The underside of a small floor-roaming cat toy is needed, 200,000 a year, to carry its drive, circuit board and nose roller. From an origin on the floor under the drive axle (x forward, z up, mm), it meets the roof shell at z = 21.5 round the nose (the roof's inner lip reaches down to z = 20.3), on a body from x = -20.5 to 53.5 and 41 wide; side panels fill round-ended openings of radius 12.4 about x = -1 and x = 30 at that height, and the tail above z = 20.5, with flanges reaching 1.2 further. The drive's lugs rest at z = 17.7, held by four 2 x 20 screws from below (heads 3.8 across) at x = 25.6 and -12.7, y = ±5.8; the board rests at z = 18.9 on two 1.7 mm screws at x = 43.5, y = ±9.5, whose tips reach z = 11.1; and the roller's fork, 9.6 wide from x = 41.2 forward, bears at z = 10.7, with a 3.8 boss at x = 45.3 up to z = 14.3 that takes a 1.7 x 5 screw from above, and pushes up with 71 N when someone leans on the toy.

The shell has to locate three assemblies at set heights and still look clean from outside. I mould it in ABS, with every well and pocket opening downward, so that the tool needs no side cores.

The wall is 2 mm because the half-lap seams remove about half of it where the panels and roof overlap. Four wells, 4.1 mm across at the top, rise from the belly and sink the screw heads to z = 16.5. That leaves 1.2 mm of floor between each head and the drive's lug.

The two board posts are cored right down to the belly's wall, so that the skin does not sink. The hole is wide to z = 15 and narrow below, which leaves the screw 3.9 mm of thread.

The roller's fork sits in a pocket with 0.2 mm of side play. The pocket's flat roof at z = 10.7 takes the 71 N, so the fork's screw only has to hold it up. The belly clears the floor by 2.5 mm.

CAD program (CadQuery, mm):

```python
"""Lower shell."""

import math
import cadquery as cq

NOSE, TAIL = 53.5, -20.5
BELLY, WAIST, ROOF = 2.5, 21.5, 44  # the shells part at the waist
HALF_WIDTH = 20.5
NOSE_ROOT, TAIL_ROOT = 30, -1  # roof and belly are straight between these
NOSE_FULLNESS, TAIL_FULLNESS, ROOF_FULLNESS, BELLY_FULLNESS = 2.4, 3, 2.8, 4.2  # across the car
BROW_FULLNESS, RUMP_FULLNESS = 2.3, 2.5  # along the car
STATIONS = (0, 0.24, 0.47, 0.68, 0.84, 0.935, 0.98, 0.996)  # of the half width
LAPPED_WALL = 2
THIN_WALL = 1.2
LAP = 1.2
LAP_OUTER = 0.95
LAP_INNER = 1.05
SEAM = 0.1
FINE_DRAFT = 0.6
BAND_R, BAND_TAIL_Z = 12.4, 20.5  # the band narrows to a strip round the tail
CLEAR_D = 2
BOSS_D = 3.8
SHELL_CLEAR_D = 2.3
WELL_D = 4.1
BOSS_HOLE = (2.1, 15, 1.4, 0)
FRONT_SCREW_X, REAR_SCREW_X, SHELL_SCREW_Y = 25.6, -12.7, 5.8
BOARD_SCREW_X, BOARD_SCREW_Y = 43.5, 9.5
FRONT_SCREWS = [(FRONT_SCREW_X, s * SHELL_SCREW_Y) for s in (-1, 1)]
REAR_SCREWS = [(REAR_SCREW_X, s * SHELL_SCREW_Y) for s in (-1, 1)]
BOARD_SCREWS = [(BOARD_SCREW_X, s * BOARD_SCREW_Y) for s in (-1, 1)]
RIB = 1.1
FLOOR_RIBS, FLOOR_RIB_REACH, FLOOR_RIB_TOP = (20, 30), 16.2, 10
BOARD_Z = 18.9
LUG_Z = BOARD_Z - THIN_WALL
FORK_W = 9.6
FORK_REAR = 41.2
FORK_UNDER = 9.5
FORK_SCREW_X, FORK_BOSS_TOP = 45.3, 14.3
FORK_TOP = FORK_UNDER + THIN_WALL
FAR = 80  # beyond every piece


def polar(origin, distance, angle):
    return (origin[0] + distance * math.cos(math.radians(angle)), origin[1] + distance * math.sin(math.radians(angle)))


def bulge(share, fullness):
    """How much of its full size a superellipse keeps at that share of its other half axis."""
    return (1 - abs(share) ** fullness) ** (1 / fullness)


def hull_section(share, inset):
    """The side outline of the hull at that share of its half width."""
    nose = (NOSE - NOSE_ROOT - inset) * bulge(share, NOSE_FULLNESS)
    tail = (TAIL - TAIL_ROOT + inset) * bulge(share, TAIL_FULLNESS)
    roof = (ROOF - WAIST - inset) * bulge(share, ROOF_FULLNESS)
    belly = (BELLY - WAIST + inset) * bulge(share, BELLY_FULLNESS)

    def end(root, reach, fullness):
        for angle in range(-90, 91, 18):
            c, s = math.cos(math.radians(angle)), math.sin(math.radians(angle))
            r = (abs(c) ** fullness + abs(s) ** fullness) ** (-1 / fullness)
            yield root + reach * r * c, WAIST + (roof if s > 0 else belly) * r * abs(s)

    front, rear = list(end(NOSE_ROOT, nose, BROW_FULLNESS)), list(end(TAIL_ROOT, tail, RUMP_FULLNESS))[::-1]
    straight = [TAIL_ROOT + (NOSE_ROOT - TAIL_ROOT) * k / 6 for k in range(1, 6)]
    keel, crown = [(x, WAIST + belly) for x in straight], [(x, WAIST + roof) for x in straight[::-1]]
    points = [cq.Vector(x, share * (HALF_WIDTH - inset), z) for x, z in (*keel[2:], *front, *crown, *rear, *keel[:2])]
    return cq.Wire.assembleEdges([cq.Edge.makeSpline(points, periodic=True, parameters=list(range(len(points) + 1)))])


def hull(inset=0):
    """The skin as one solid, lofted from flank to flank; with inset, the same shape that much smaller all round."""
    sections = [hull_section(share, inset) for share in (*(-s for s in STATIONS[:0:-1]), *STATIONS)]
    return cq.Workplane(obj=cq.Solid.makeLoft(sections))


def block(x0, x1, y0, y1, z0, z1):
    return cq.Workplane("XY").box(x1 - x0, y1 - y0, z1 - z0, centered=False).translate((x0, y0, z0))


def posts(points, d, z0, z1, draft=FINE_DRAFT):
    """Round posts along z, d across at z0, that widen by their draft toward z1."""
    height = abs(z1 - z0)
    grow = height * math.tan(math.radians(draft))
    cone = cq.Solid.makeCone(d / 2, d / 2 + grow, height, cq.Vector(0, 0, z0), cq.Vector(0, 0, 1 if z1 > z0 else -1))
    return cq.Workplane("XY").pushPoints(points).eachpoint(lambda loc: cone.moved(loc)).combine()


def drafted(x0, x1, y0, y1, z0, z1, draft=FINE_DRAFT):
    """A block of that size at z0, which widens by its draft toward z1."""
    grow = abs(z1 - z0) * math.tan(math.radians(draft))
    return (
        cq.Workplane("XY", origin=((x0 + x1) / 2, (y0 + y1) / 2, z0))
        .rect(x1 - x0, y1 - y0)
        .workplane(offset=z1 - z0)
        .rect(x1 - x0 + 2 * grow, y1 - y0 + 2 * grow)
        .loft(ruled=True)
    )


def band(grow=0):
    """The outline of the band that the side panels form, drawn across the car with draft toward both flanks."""
    def outline(y, more):
        r, rear, ledge = BAND_R + more, TAIL - 5, BAND_TAIL_Z - more
        step = (TAIL_ROOT - math.sqrt(r ** 2 - (WAIST - ledge) ** 2), ledge)
        bend = polar((TAIL_ROOT, WAIST), r, 225)
        return (
            cq.Workplane("XZ", origin=(0, y, 0))
            .moveTo(rear, WAIST + r)
            .lineTo(NOSE_ROOT, WAIST + r)
            .threePointArc((NOSE_ROOT + r, WAIST), (NOSE_ROOT, WAIST - r))
            .lineTo(TAIL_ROOT, WAIST - r)
            .threePointArc(bend, step)
            .lineTo(rear, ledge)
            .close()
            .val()
        )

    slope = math.tan(math.radians(FINE_DRAFT))
    outlines = [outline(y, grow + (HALF_WIDTH - abs(y)) * slope) for y in (-FAR / 2, 0, FAR / 2)]
    return cq.Workplane(obj=cq.Solid.makeLoft(outlines, True))


def floor_screw_wells(more=0):
    """Counterbores of the four shell screws, open to the belly."""
    return posts(FRONT_SCREWS + REAR_SCREWS, WELL_D + 2 * more, LUG_Z - THIN_WALL + more, 0)


def cored(points, mouth, step_z, pilot, toward):
    """Screw holes that core their posts right down to the belly's wall, so that the skin does not sink."""
    pilots = posts(points, pilot, step_z, toward, -FINE_DRAFT).intersect(hull(LAPPED_WALL - SEAM))
    return posts(points, mouth, BOARD_Z, step_z, -FINE_DRAFT).union(pilots)


def fork_recess(more=0):
    """The roller fork's pocket under the chin, with the socket for its boss."""
    play = 2 * SEAM + more
    pocket = drafted(FORK_REAR - play, NOSE + 2, -FORK_W / 2 - play, FORK_W / 2 + play, FORK_TOP + more, 0)
    return pocket.union(posts([(FORK_SCREW_X, 0)], BOSS_D + 2 * play, FORK_BOSS_TOP + more, FORK_TOP - 1))


def make_lower_shell():
    inside = (
        floor_screw_wells(THIN_WALL)
        .union(posts(BOARD_SCREWS, BOSS_D, BOARD_Z, 0))
        .union(fork_recess(THIN_WALL))
    )
    for x in FLOOR_RIBS:
        for s in (-1, 1):
            y0, y1 = sorted((s * (FLOOR_RIB_REACH - 4), s * FLOOR_RIB_REACH))
            inside = inside.union(drafted(x - RIB / 2, x + RIB / 2, y0, y1, FLOOR_RIB_TOP, 0))
    inside = inside.intersect(hull(LAP_INNER))

    shell_screw_holes = (
        cq.Workplane("XY", origin=(0, 0, LUG_Z))
        .pushPoints(FRONT_SCREWS + REAR_SCREWS)
        .circle(SHELL_CLEAR_D / 2)
        .extrude(-2 * THIN_WALL)
    )
    fork_screw_hole = (
        cq.Workplane("XY", origin=(FORK_SCREW_X, 0, FORK_BOSS_TOP))
        .circle(CLEAR_D / 2)
        .extrude(2 * THIN_WALL)
    )
    return (
        hull()
        .intersect(block(-FAR, FAR, -FAR, FAR, 0, WAIST))
        .cut(hull(LAPPED_WALL))
        .cut(band(SEAM))
        .cut(hull(LAP_OUTER).intersect(seam_groove()))
        .union(inside)
        .cut(floor_screw_wells())
        .cut(fork_recess())
        .cut(shell_screw_holes)
        .cut(fork_screw_hole)
        .cut(cored(BOARD_SCREWS, *BOSS_HOLE))
    )


def seam_groove():
    """What the lower shell's rim gives up to the panels' flanges and the upper shell's lip."""
    return band(LAP + SEAM).union(block(NOSE_ROOT, FAR, -HALF_WIDTH - 5, HALF_WIDTH + 5, WAIST - LAP - SEAM, WAIST + 5))


result = make_lower_shell()
```
